Four of these stand on the lower shoe of a stamping die and show the setter when the die is fully closed, so 48 are needed a year. Each sits over an M8 thread, 22 mm deep, in the shoe's top face; with that face and the thread's axis as datum, a mating stop comes down on the same axis to 55 mm, with a flat ring of 28 mm outside and 15 mm inside diameter, and the nearest guide flange is 21.5 mm to the side. The ram is inched down until the stops just touch; the press could put 1,600 kN on the four, which they need not survive, and the shop is oily.

Height is what this part is for, so it is turned from C45 bar and then ground to 55 mm, which lets all four meet together. The sides are painted, but the striking face stays bare, because paint there would add to the height.

The diameter is 35 mm. Inside its 1 mm chamfer that leaves a 33 mm flat, 2.5 mm larger all round than the ring that lands on it. The screw holes' play can shift each stop by 0.5 mm, so the ring never overhangs the outer rim.

A 9 mm hole takes an M8 x 60 screw. Its counterbore is 15 mm wide and 13 mm deep, so the 8 mm head lies 5 mm below the striking face. The 42 mm left under the head lets the screw reach 18 mm into the shoe.

The stop can't serve as an overload block: 400 kN on the 439 mm² ring would be 911 MPa, well beyond C45.

The model, in FreeCAD:

```python
"""Lower stop."""

import FreeCAD as App
import Part
from FreeCAD import Vector

CLEAR = {6: 6.6, 8: 9, 10: 11}
CBORE = {6: 11, 8: 15, 10: 18}
LOWER_STOP_D = 35
LOWER_STOP_H = 55
LOWER_STOP_GRIP = 42


def holes(part, spots, d, z, depth):
    """Upright holes from level z: upward, or downward if the depth is negative."""
    for x, y in spots:
        part = part.cut(Part.makeCylinder(d / 2, abs(depth), Vector(x, y, min(z, z + depth))))
    return part


def sunk(part, spots, m, top, depth):
    """Through holes for socket screws, counterbored from above."""
    part = holes(part, spots, CLEAR[m], 0, top)
    return holes(part, spots, CBORE[m], top, -depth)


def rod(d, length, edge=1):
    part = Part.makeCylinder(d / 2, length)
    return part.makeChamfer(edge, [e for e in part.Edges if isinstance(e.Curve, Part.Circle)])


d = LOWER_STOP_D
height = LOWER_STOP_H
grip = LOWER_STOP_GRIP

part = rod(d, height)
part = sunk(part, [(0, 0)], 8, height, height - grip)

result = part.removeSplitter()
Part.show(result)
```
